The nose of a small toy mouse rests on one free roller. Two driven wheels sit 39 mm behind it, and when they turn against each other the mouse spins on the spot, which drags the roller sideways over the floor. It mustn't grip then.

Datum: the roller's axis, which is a fixed steel pin of 1.0 mm, 3.2 mm above the floor. Two plastic eyes hold the pin, with 2.4 mm between their faces. The slot leaves 3.7 mm above the axis. Behind the axis, the end of the battery door reaches to 3.5; ahead, the slot is open, and the hem of the mouse's plush lies about 4.4 away.

It carries about 0.1 N, runs at up to 0.6 m/s, and has to climb edges 1 mm high on household floors with some lint. The annual need is 200,000.

Sliding sideways matters as much as rolling here, so I choose acetal: it is slippery on the floor and on a dry steel pin.

The axis height gives a diameter of 6.4 mm, which clears the battery door by 0.3. The tread is crowned: it falls by 0.3 mm from the middle to each side, so it touches the floor near its middle, and its side edges stay 0.3 clear when the mouse spins. Over a 1 mm edge it needs a push of about 1.06 times its load, 0.11 N.

It is 2 mm wide, which leaves 0.2 mm to each eye for lint to pass. The bore is 1.08 on the 1.0 pin, with a chamfer at both ends.

It is moulded with the parting line on the crown. The gate sits in a well 0.4 deep in one side, so its stub can't rub on the eye.

The part in OpenSCAD (millimetres):

```openscad
// Roller. It lies on its side here: its axis is z, and z = 0 is the middle of its width.

$fn = 96;

AXLE_D = 1;
BORE_CHAMFER = 0.2;
RUNNING_PLAY = 0.08;
SEAT_D = AXLE_D + RUNNING_PLAY;
GATE_WELL = [1.6, 0.4];  // diameter and depth: the gate's vestige stays under the face that runs on the eye
ROLLER_GATE = 1.8;
ROLLER = [6.4, 2];  // diameter and width
CROWN = 0.3;  // how far the rim bulges at the middle of its width

eps = 0.01;

r = ROLLER[0] / 2;
half = ROLLER[1] / 2;
bore = SEAT_D / 2;
mouth = bore + BORE_CHAMFER;


// The well for a pin gate, in a face at z that looks up.
module gate_well(x, z) {
    translate([x, 0, z - GATE_WELL[1]])
        cylinder(d = GATE_WELL[0], h = GATE_WELL[1] + eps);
}

module profile() {
    crown_r = (half * half + CROWN * CROWN) / (2 * CROWN);
    crown_angle = asin(half / crown_r);
    steps = 24;

    polygon(concat(
        [
            [r - CROWN, half],
            [mouth, half],
            [bore, half - BORE_CHAMFER],
            [bore, BORE_CHAMFER - half],
            [mouth, -half],
            [r - CROWN, -half]
        ],
        [
            for (i = [1 : steps - 1])
                let (a = crown_angle * (2 * i / steps - 1))
                [r - crown_r + crown_r * cos(a), crown_r * sin(a)]
        ]
    ));
}

difference() {
    rotate_extrude() profile();
    gate_well(ROLLER_GATE, half);
}
```
